- Turns a hand dial's rotation into cutting height.
- Datum: dial axis; z 0 at the cam's foot, in mm. Finger at −90°, rib at 90°, ball and keeper at 0°.
- Housing: shoulder 25.3 across at z 0, on which the cam stands; on it a pivot post 16.8 across, 8 high; stop rib 3 wide at radius 10.5 to 17.5, its top at z −0.6.
- Detent: sprung 6 mm ball at radius 24, rising to z 0.9; its guide 10.6 across, up to z −0.4.
- Keeper: 25 mm washer centred at radius 43.5, underside z 3.2.
- Cutter: nylon finger across radii 25 to 41.5, tip radius 2, loaded by 11 N. It must stand at z 34 ± 25 in eleven even settings over 300°.
- Lid: face z 73.2; O-ring seat 19.4 across; bearing 16.2 from z 76.7 up; O-ring 16 × 2.
- Knob: D-shaped socket, 11 across, flat 4 from the axis, z 88.5 to 98.
- 3 N m by hand; 60,000 a year.

Fifty millimetres in 300° means a lead of 60 mm. The ramp is a rim of 30 mm outer radius, 3.4 mm wide at its root, with a slope of about 18.6°. Acetal slides well on nylon, and at that slope the finger could push the cam back. Eleven dimples, 0.9 mm deep under the foot, let the ball hold each step.

A sector below the foot meets the housing's rib at both ends of travel. At about 15 mm radius, 3 N m presses there with 200 N.

The flange reaches 35 mm, under the keeper's washer, so the ball can't lift the cam before the lid is on. The cam's own shoulder ends 0.8 mm below the lid, so heat and scatter can't clamp it. A collar of 18.9 mm above it pushes the O-ring into its seat.

One moulding combines ramp, shaft, stop and detent. A long core hollows the shaft and keeps its wall near that of the rim.

The model, in CadQuery:

```python
"""Height cam. Its foot, the brief's z 0, lies at z 152 here."""

import math
import cadquery as cq

LIFT = 25
DIAL_SWING = 150
DIAL_STEP = 30
CAM_LEAD = 360 * LIFT / DIAL_SWING
PIN_DRAFT = 0.55  # degrees, on core pins and ribs
CAM_R = 30
CAM_FOOT = 152
FINGER_Z = 186
CAM_NECK = 226
CAM_JOURNAL = 16
DETENT_R, BALL_D, DIMPLE, CAM_PIN, CAM_PEG = 24, 6, 0.9, 16.8, (11, 4, 240.5, 250)
CAM_FLANGE = (35, CAM_FOOT + 3)
SEAL_BORE = CAM_JOURNAL + 3.4
SEAL_MOUTH = CAM_NECK - 0.8
CAM_PLAY = 0.8
STOP_RIB = 3
STOP_SECTOR = (13.6, 17, 6)


def slope(degrees):
    return math.tan(math.radians(degrees))


def post(d, z0, z1, draft=0.5):
    """A round post or pin, d across at z0, narrowing toward z1."""
    high = abs(z1 - z0)
    cone = cq.Solid.makeCone(d / 2, d / 2 - high * slope(draft), high, cq.Vector(0, 0, z0), cq.Vector(0, 0, math.copysign(1, z1 - z0)))
    return cq.Workplane(obj=cone)


def keyed(d, flat, z0, z1, draft):
    """A round peg with one flat, that far from its axis toward +y."""
    side = (
        cq.Workplane("YZ")
        .polyline([(-d, z0), (flat, z0), (flat - (z1 - z0) * slope(draft), z1), (-d, z1)])
        .close()
        .extrude(d, both=True)
    )
    return post(d, z0, z1, draft).intersect(side)


def ramp(angle, r):
    """The height of the cam's rim under the finger, that many degrees from the middle setting."""
    lean = math.atan(CAM_LEAD / (2 * math.pi * r))
    return FINGER_Z + 2 - 2 / math.cos(lean) - 0.25 * math.tan(lean) + CAM_LEAD * angle / 360


def make_height_cam():
    (flange, base), (d, flat, seat, top), inner = CAM_FLANGE, CAM_PEG, CAM_R - 3.4
    sections = []
    for angle in range(-DIAL_SWING - 12, DIAL_SWING + 13, 12):
        z = ramp(angle, inner + 0.3)
        lean = (z - base) * slope(0.55)
        corners = [(inner, base - 1), (CAM_R, base - 1), (CAM_R - lean, z), (inner + lean, z)]
        section = cq.Wire.makePolygon([cq.Vector(x, 0, h) for x, h in corners], close=True)
        sections.append(section.rotate(cq.Vector(0, 0, 0), cq.Vector(0, 0, 1), angle - 90))

    bore, rim, high = STOP_SECTOR
    half = CAM_R * slope(180 - DIAL_SWING)
    triangles = []
    for z, inset in ((CAM_FOOT, STOP_RIB / 2), (CAM_FOOT - high, STOP_RIB / 2 + high * slope(0.5))):
        tip = -inset / math.sin(math.radians(180 - DIAL_SWING))
        corners = [(0, tip), (-half, tip - CAM_R), (half, tip - CAM_R)]
        triangles.append(cq.Wire.makePolygon([cq.Vector(x, y, z) for x, y in corners], close=True))
    sector = (
        post(2 * rim, CAM_FOOT, CAM_FOOT - high, 1)
        .cut(post(2 * bore, CAM_FOOT, CAM_FOOT - high, -1))
        .intersect(cq.Workplane(obj=cq.Solid.makeLoft(triangles, True)))
    )

    cam = (
        cq.Workplane("XY", origin=(0, 0, CAM_FOOT))
        .circle(flange)
        .extrude(base - CAM_FOOT)
        .union(cq.Workplane(obj=cq.Solid.makeLoft(sections)))
        .union(post(CAM_PIN + 6.6, base, SEAL_MOUTH - CAM_PLAY, 0.55))
    )
    cam = (
        cam.edges()
        .filter(lambda e: abs(e.Center().z - base) < 0.01 and CAM_R < e.Length() < 2 * math.pi * (flange - 1))
        .fillet(1.2)
    )

    spread = 2 * (CAM_NECK - base) * slope(0.6)
    end = (
        cq.Workplane("XY", origin=(CAM_R - 2, 2, base))
        .rect(8, 4)
        .workplane(offset=CAM_NECK - base)
        .rect(8 + spread, 4 + spread)
        .loft(ruled=True)
        .rotate((0, 0, 0), (0, 0, 1), DIAL_SWING + 12 - 90)
    )
    cam = (
        cam.cut(end)
        .union(post(SEAL_BORE - 0.5, SEAL_MOUTH - CAM_PLAY, CAM_NECK, PIN_DRAFT))  # this collar carries the O-ring into its seat
        .union(post(CAM_JOURNAL, CAM_NECK, seat, PIN_DRAFT))
        .union(keyed(d, flat, seat, top, PIN_DRAFT).faces(">Z").edges().chamfer(0.6))
        .union(sector)
    )

    core = (
        cq.Workplane("XZ")
        .polyline([
            (0, CAM_FOOT),
            (CAM_PIN / 2 + 0.6, CAM_FOOT),
            (CAM_PIN / 2 + 0.1, CAM_FOOT + 0.5),
            (CAM_PIN / 2 - 0.58, CAM_NECK - 3),
            (5.4, CAM_NECK - 3),
            (5.2, seat - 3),
            (2.4, seat - 3),
            (2.2, top - 2.5),
            (0, top - 2.5),
        ])
        .close()
        .revolve(360, (0, 0, 0), (0, 1, 0))
    )
    dimples = (
        cq.Workplane("XY", origin=(0, 0, CAM_FOOT + DIMPLE - BALL_D / 2))
        .polarArray(DETENT_R, -DIAL_SWING, 2 * DIAL_SWING, 2 * DIAL_SWING // DIAL_STEP + 1)
        .sphere(BALL_D / 2 + 0.02)
    )
    return cam.cut(core).cut(dimples)


result = make_height_cam()
```
